Each road wheel of a 0.3 kg laboratory robot turns on one of these fixed axles, held at one end only; a year's robots need 50. From the outer face of the supporting acetal wall, which is 8 mm thick with a 4 mm through bore, the plastic wheel occupies 6.0 to 15.2 mm and needs 0.1 mm of float at each end. Its bore is 3 mm, closed by up to 0.04 mm where a gear with a 7 mm bore is pressed on its inner end; that gear must not creep off toward the wall. The tyre's centre is 12 mm out and may see 20 N upward when someone leans on the robot. The wheel turns at up to 170 rpm, dry and indoors, and the axle must not work out of the plastic over the years.

Stainless steel 303 gives a bright journal that needs no coating, and all the forms are round, so the part is turned.

A collar 8 mm across fills the first 5.9 mm outside the wall. It stops the press, sets the wheel's float, and overlaps the gear's 7 mm bore by 0.5 mm all round, so the gear cannot creep off. It also shortens the slender part. The 2.86 mm journal has a lever of 6.1 mm instead of 12, and sees 20 × 6.1 / 2.30 mm³ = 53 MPa.

The stub is 4.08 mm, a press of 0.08 mm in the wall. Plastic relaxes under a press fit, so the stub runs 9.75 mm, through the wall, and has an E-clip groove 0.1 mm behind it. A second groove at 15.3 mm holds the wheel. Both are cut to 2.3 mm for the same clip, and both lie outside the bending load.

CAD program (FreeCAD, mm):

```python
"""Axle."""

import FreeCAD as App
import Part
from FreeCAD import Vector

TURNED_PRESS = 0.08
PLAY = 0.1
LEAD_IN = 0.3
RUNNING_FIT = 0.14  # 0.1 is left once the gear pressed on over the wheel's bore has closed it
AXLE_CLIP = dict(groove=2.3, width=0.65, thick=0.6, outside=6, end=1)
FINAL_W = 2.5
WHEEL_X = 53.5
WHEEL_W = 4
WHEEL_SHOULDER_T = 1.5
HUB_T = 1.2
WHEEL_SEAT = WHEEL_X - WHEEL_W / 2 - WHEEL_SHOULDER_T - FINAL_W
WHEEL_L = FINAL_W + WHEEL_SHOULDER_T + WHEEL_W + HUB_T
AXLE_D, AXLE_STUB_D, AXLE_COLLAR_D = 3, 4, 8  # the collar keeps the gear on the wheel
FRAME_X = 41.5
FRAME_T = 8
CLIP_REACH = FRAME_T + PLAY


def past_clip(clip):
    return clip["width"] + clip["end"]


def groove_ring(clip, z):
    base = Vector(0, 0, z)
    outside = Part.makeCylinder(clip["outside"] / 2, clip["width"], base)
    return outside.cut(Part.makeCylinder(clip["groove"] / 2, clip["width"], base))


AXLE_COLLAR_L = WHEEL_SEAT - PLAY - FRAME_X
AXLE_GROOVE = AXLE_COLLAR_L + WHEEL_L + 2 * PLAY
AXLE_L, AXLE_STUB = AXLE_GROOVE + past_clip(AXLE_CLIP), CLIP_REACH + past_clip(AXLE_CLIP)

stub = Part.makeCylinder((AXLE_STUB_D + TURNED_PRESS) / 2, AXLE_STUB, Vector(0, 0, -AXLE_STUB))
collar = Part.makeCylinder(AXLE_COLLAR_D / 2, AXLE_COLLAR_L)
shaft = Part.makeCylinder((AXLE_D - RUNNING_FIT) / 2, AXLE_L)
axle = stub.fuse(collar).fuse(shaft).removeSplitter()

end_edges = [e for e in axle.Edges if any(abs(e.CenterOfMass.z - z) < 1e-3 for z in (-AXLE_STUB, AXLE_L))]
axle = axle.makeChamfer(LEAD_IN, end_edges)

for z in (AXLE_GROOVE, -CLIP_REACH - AXLE_CLIP["width"]):
    axle = axle.cut(groove_ring(AXLE_CLIP, z))

result = axle
Part.show(result)
```
